A lathe loader stands on a single post, a steel tube of 120 × 140 mm with 5 mm walls, on a steel floor plate 450 mm square. Design the stiffener that stands on each of the post's two faces that lie 120 mm apart, to cut its sway along the loader's travel. Measured from the post's axis and the plate's top, the post's face is at 60 mm, the plate's edge at 225 mm, and a guard begins 1,505 mm up. A moving weight of 677 N wanders from 1,660 mm on one side to 540 mm on the other, and its starts and stops push with 414 N, about 2,520 mm up. This repeats 2.4 million times, indoors in coolant mist. We need 300 a year.

The job is stiffness where the bending is greatest, at the foot. A plate 6 mm thick and 160 mm long on each side raises the section's second moment there from 5.7 to about 47 million mm⁴, eight times. It ends 220 mm from the axis, just inside the floor plate.

The plate is laser-cut from S235, which welds to post and floor plate, and is painted with them.

Bending falls with height, so the plate tapers over its 1,230 mm. A blunt upper end would put a sudden step of stiffness on a 5 mm wall, at a weld that sees millions of cycles. The taper therefore runs out to a nose 4 mm wide, and the weld goes round it. At the outer foot a 20 mm high edge gives the weld a firm end. The inner corner is cut off by 10 × 10 mm to clear the weld between post and floor plate.

The part in build123d (millimetres):

```python
"""Buttress, drawn lying flat: x runs outward from the post's face, 60 mm from the post's axis, y runs up from the floor plate's top, and z is the thickness."""

from functools import cache
from build123d import *

RIB_TOE = 20
BUTTRESS_L, BUTTRESS_H, BUTTRESS_T = 160, 1230, 6  # the ribs in the plane of the traverse
SOFT_NOSE = 4  # the buttress runs out to this on the post's wall, and the weld goes round it
WELD_LAND = 10


def rib(length, height, thickness, nose):
    with BuildPart() as plate:
        with BuildSketch():
            Polygon((WELD_LAND, 0), (length, 0), (length, RIB_TOE), (nose, height), (0, height), (0, WELD_LAND), align=None)
        extrude(amount=thickness)
    return plate.part


@cache
def make_buttress():
    return rib(BUTTRESS_L, BUTTRESS_H, BUTTRESS_T, SOFT_NOSE)


result = make_buttress()
```
